Turning a diffraction grating selects the reader's wavelength, at 76 nm per millimetre of actuator travel. Design the table that carries the grating.

Datum: the pivot axis at the top end of a fixed 12 mm bush, on which the table turns; z up.
- Pivot: an 8 mm shoulder screw from below, with 11 mm of M6 thread.
- Grating: 25 x 25 x 6 mm, its face on the axis and looking toward -x, its centre at z 31, its grooves parallel to the axis.
- Actuator: a flat 10 mm tip at y 18, z 10. It pushes toward -x on a 4 x 16 mm steel pin that stands 20 mm from the axis on the +y side. Travel is -0.5 to 11.5 mm.
- Return spring: hooked to an M3 anchor at y -18, pulling toward -x with up to 0.05 N/mm x 21 mm = 1 N.
- A filter wheel's hub begins at x 22.

Wavelengths run to 750 nm. One table per instrument, 1,200 a year.

The table turns actuator travel into an angle, so what counts is how pin, grating and pivot lie to each other. It is milled from one block of 6061-T6 and anodised black. The grating's back and ledge and the pin's hole are cut in one set-up. An error of 0.1 mm in the pin's 20 mm radius would change the scale by 0.5%, or 3.8 nm at 750 nm. The pivot's thread is cut from below, in another set-up, and a thread centres the screw's shoulder only to about 0.1 mm. So each instrument's scale must be calibrated at a known wavelength.

The grating stands on a ledge at 18.5 mm, which squares its grooves and puts its centre at 31 mm. A 5 mm thick back holds it with its face on the axis, so the face turns in the beam without shifting sideways.

The full travel turns the table from -1.4° to asin(11.5 / 20) = 35°. The two arms are only 4 mm thick, since they carry about 1 N, and they stay low. The column's corners sweep a 13.6 mm radius, clear of the wheel's hub.

The hub under the ledge is solid, and its M6 hole must stay short of the ledge. A hole drilled 17 mm at full diameter would be too deep: the 1.5 mm point of a 5 mm drill would break out at the ledge, 18.5 mm up, under the edge of the grating. So the thread is 12 mm long, which takes the screw's 11 mm, and the hole is drilled 15 mm. That leaves 3 mm beyond the thread for the lead of a blind-hole tap, and 2 mm of metal between the drill's point and the ledge.

CAD program (CadQuery, mm):

```python
"""Grating table. The grating stands on the hub, which squares its grooves, with its face on the axis. One arm carries the sine pin, the other the spring."""

import cadquery as cq

PAD_Z = 7
BEAM = 38
GRATING = (25, 6)
ARM_H = 4
SINE_R = 20
SPRING_R = 18
PITCH = {2.5: 0.45, 3: 0.5, 4: 0.7, 5: 0.8, 6: 1}

TABLE_HUB = BEAM - PAD_Z - GRATING[0] / 2


def block(xs, ys, zs):
    return cq.Workplane("XY", origin=(xs[0], ys[0], zs[0])).box(
        xs[1] - xs[0], ys[1] - ys[0], zs[1] - zs[0], centered=False
    )


def disc(d, z0, z1, point=(0, 0)):
    return cq.Workplane("XY", origin=(*point, z0)).circle(d / 2).extrude(z1 - z0)


def tap(d, depth):
    """Blind threads, drilled three pitches deeper: the drill's point must stay under the ledge."""
    return disc(d, 0, depth).union(disc(d - PITCH[d], 0, depth + 3 * PITCH[d]))


back, top = GRATING[1] + 5, BEAM - PAD_Z + GRATING[0] / 2
outline = [
    (-8, -9),
    (-3, -SPRING_R - 4),
    (3, -SPRING_R - 4),
    (back, -9),
    (back, 9),
    (3.5, SINE_R + 4.5),
    (-3.5, SINE_R + 4.5),
    (-8, 9),
]
part = (
    cq.Workplane("XY")
    .polyline(outline)
    .close()
    .extrude(ARM_H)
    .edges("|Z")
    .fillet(2)
    .union(block((-8, back), (-8, 8), (0, TABLE_HUB)))
    .union(block((GRATING[1], back), (-8, 8), (0, top)))
    .cut(tap(6, 12))
    .cut(disc(3.98, 0, ARM_H, (0, SINE_R)))
    .cut(disc(3, 0, ARM_H, (0, -SPRING_R)))
)

result = part
```
